A rocking lever carries this hammer inside a timer's bell. The same piece must also feel a cam, which holds it still until the time is up. 200,000 a year.

Datum: the lever's pivot axis, seen from the front, angles anticlockwise. The hammer fixes on a nylon seat 1.5 mm long, 3.08 mm in diameter, with a flat 1.14 mm from the axis facing +x. The bell's and the cam's common axis is at x = 11.5, y = 17.1.

- Bell: inside radius 30.5, to be struck when the hammer has swung +5.5 degrees.
- Cam: rim radius 11, with a notch whose floor is at radius 9.76. It is timed for a follower centred at x = 1.2, y = 11.3 with the hammer at 0 degrees. The follower drops in by −8.5 degrees.
- A pinion of radius 2.85 turns at x = 11.5, y = 0.

About 28 blows a second are expected, from a weak spring. The timer hangs, leans or lies flat, in humid air.

A weak spring has to move this piece quickly, in any position, so the mass belongs in the head and the whole should be nearly balanced. I stamp it from 1.5 mm steel, tumble it and plate it with zinc. Steel gives a small head enough weight to sound the bell.

The head, 7 mm across, sits 15 mm from the pivot at 148 degrees. That puts its edge on the bell after 5.5 degrees. A second disc, 6.4 mm across, lies almost opposite at the same distance and offsets most of the head's weight, so gravity has little effect on the blow. It clears the pinion even at full swing.

The tail has a round end of 0.8 mm radius, which just touches the cam's rim at 0 degrees. Its last 3 mm point straight at the cam's axis, so only the tip enters the notch.

The arms are 2.5 mm wide and the tail 1.6 mm, no less than the sheet's thickness, for clean stamping. A D-shaped hole, 3.0 mm across, presses on to the seat.

The part in CadQuery (millimetres):

```python
"""Hammer."""

import math
import cadquery as cq

BELL_R = 30.5
STAR_LEAVES = 7
PALLET_AT = 11.5
SEAT_R, SEAT_FLAT, SEAT_H = 1.5, 1.1, 1.5  # the hole for the seat, and the hammer's thickness
ALARM_MODULE = 0.6
ALARM_TEETH = 50
CAM_R = 11
HEAD_WAY, HEAD_R, POISE_WAY, POISE_R, POISE_AT = 148, 3.5, -30, 3.2, 15  # the poise offsets the head's weight
HAMMER_ARM, EYE_R, TAIL_WAY, TAIL_R, BEAK = 2.5, 4, 84, 0.8, 3
BLOW = 5.5


def polar(radius, angle):
    return cq.Vector(radius * math.cos(math.radians(angle)), radius * math.sin(math.radians(angle)), 0)


STRIKE_AT = ALARM_MODULE * (ALARM_TEETH + STAR_LEAVES) / 2
SHAFT_FROM_HAMMER = cq.Vector(PALLET_AT, STRIKE_AT, 0)


def d_shape(radius, flat):
    half = math.sqrt(radius**2 - flat**2)
    return cq.Workplane("XY").moveTo(flat, half).threePointArc((-radius, 0), (flat, -half)).close()


def reach(way, swing, radius, far):
    """The point on a ray from the hammer's pivot that lies radius from the common axis of bell and cam at that swing."""
    along = SHAFT_FROM_HAMMER.dot(polar(1, way + swing))
    return polar(along + far * math.sqrt(along**2 - SHAFT_FROM_HAMMER.Length**2 + radius**2), way)


def tail_end():
    return reach(TAIL_WAY, 0, CAM_R + TAIL_R + 0.01, -1)


def arm(start, end, width):
    """A round-ended bar between two points, with its top at z = 0."""
    plane = cq.Plane(origin=(start + end) * 0.5, xDir=end - start, normal=(0, 0, 1))
    return cq.Workplane(plane).slot2D((end - start).Length + width, width).extrude(-SEAT_H)


def hammer_outline():
    head, poise, tail = reach(HEAD_WAY, BLOW, BELL_R - HEAD_R, 1), polar(POISE_AT, POISE_WAY), tail_end()
    elbow = tail + (tail - SHAFT_FROM_HAMMER).normalized() * BEAK
    rough = cq.Workplane("XY").circle(EYE_R).extrude(-SEAT_H)
    rough = rough.union(arm(elbow, tail, 2 * TAIL_R))
    for end in head, poise, elbow:
        rough = rough.union(arm(cq.Vector(0, 0, 0), end, HAMMER_ARM))
    for end, radius in (head, HEAD_R), (poise, POISE_R):
        rough = rough.union(cq.Workplane("XY").moveTo(end.x, end.y).circle(radius).extrude(-SEAT_H))
    # out and in again rounds the inside corners
    return rough.faces(">Z").wires().toPending().offset2D(0.7).offset2D(-0.7)


hammer = hammer_outline().extrude(SEAT_H, combine=False)
hammer = hammer.cut(d_shape(SEAT_R, SEAT_FLAT).extrude(SEAT_H))

result = hammer
```
